We need the work table for a welding positioner. It fits over a spindle nose 61.96 mm across and 12 mm high, and sits on a shoulder 99 mm across with four M8 threads on an 83 mm circle. The nose should end flush with the work face.

Fixtures and flanges up to 100 kg are clamped with M10 bolts, on any circle from 140 to 220 mm; 25 mm below the table is free for nuts. Welders centre round work by eye. The welding return, 150 A, flows from the work through the table into the shoulder and a copper ring round it. Spatter lands on the face all day.

Keep the swing within 360 mm. One per machine, 200 machines a year.

A plate with many openings suits laser cutting. I cut outline and slots in thicker S235 plate, then face both sides to 12 mm and turn the bore, because raw plate is not flat enough for clamping or for carrying current into the shoulder.

Eight slots, 11 mm wide, let M10 bolts sit on circles from 125 to 248 mm. They point at the flats of an octagon 300 mm across, which leaves a 20 mm rim outside each slot. Corners are rounded to 15 mm, so the swing is 322 mm.

The 62 mm bore has 0.04 mm of play on the nose and a 1 mm lead-in below. Four countersunk M8 screws hold the plate, so no head stands up under the work; they fit between bore and slots with 1.5 and 6.5 mm to spare. Two scribed rings, 136 and 236 mm, help to centre by eye. Copper plating keeps the contact faces conductive and makes spatter easier to remove.

The model, in build123d:

```python
"""Faceplate, about the spindle's axis, work face up. z = 0 is level with the positioner's tilt axis: the shoulder lies at z = 87, the work face at z = 99."""

import math
from build123d import *

CLEAR = {3: 3.4, 4: 4.5, 5: 5.5, 6: 6.6, 8: 9, 10: 10.5}  # clearance holes by thread
FACE_Z, FACE_T, FACE_FLATS, FACE_CORNER_R, FACE_CHAMFER = 99, 12, 300, 15, 0.5
SLOTS, SLOT_WIDTH, SLOT_FROM, SLOT_TO = 8, 11, 62.5, 124  # for M10 bolts
RINGS, RING_DEPTH = (136, 236), 0.4  # centring rings
FACE_SCREWS, FACE_PCD = 4, 83
SINK = 2.24  # ISO 10642: head across, by thread
NOSE_D = 62
NOSE_LEAD_IN = 1


def polar(r, angle):
    return r * math.cos(math.radians(angle)), r * math.sin(math.radians(angle))


def circle_of(count, pcd):
    return [polar(pcd / 2, 360 * k / count) for k in range(count)]


def outline(*corners):
    """A closed outline through (x, y), or (x, y, radius) where the corner is round."""
    with BuildSketch() as shape:
        Polygon(*[c[:2] for c in corners], align=None)
        for x, y, radius in [c for c in corners if len(c) == 3]:
            fillet(shape.vertices().sort_by_distance((x, y, 0))[0], radius)
    return shape.sketch


def turned(*profile, mode=Mode.ADD):
    """Revolves an outline of (radius, z) about z."""
    revolve(Plane.XZ * outline(*profile), Axis.Z, mode=mode)


with BuildPart() as plate:
    with BuildSketch(Plane.XY.offset(FACE_Z - FACE_T)) as shape:
        RegularPolygon(FACE_FLATS / 2, 8, major_radius=False, rotation=22.5)
        fillet(shape.vertices(), FACE_CORNER_R)
    extrude(amount=FACE_T)
    chamfer(plate.faces().sort_by(Axis.Z)[-1].edges(), FACE_CHAMFER)
    with BuildSketch(Plane.XY.offset(FACE_Z)):
        Circle(NOSE_D / 2)
        with PolarLocations((SLOT_FROM + SLOT_TO) / 2, SLOTS):
            SlotCenterToCenter(SLOT_TO - SLOT_FROM, SLOT_WIDTH)
    extrude(amount=-FACE_T, mode=Mode.SUBTRACT)
    turned((0, FACE_Z - FACE_T), (NOSE_D / 2 + NOSE_LEAD_IN, FACE_Z - FACE_T), (NOSE_D / 2, FACE_Z - FACE_T + NOSE_LEAD_IN), (0, FACE_Z - FACE_T + NOSE_LEAD_IN), mode=Mode.SUBTRACT)
    for d in RINGS:
        turned((d / 2 - RING_DEPTH, FACE_Z), (d / 2, FACE_Z - RING_DEPTH), (d / 2 + RING_DEPTH, FACE_Z), mode=Mode.SUBTRACT)
    with Locations(*[(x, y, FACE_Z) for x, y in circle_of(FACE_SCREWS, FACE_PCD)]):
        CounterSinkHole(CLEAR[8] / 2, SINK * 8 / 2, FACE_T, 90)

result = plate.part
```
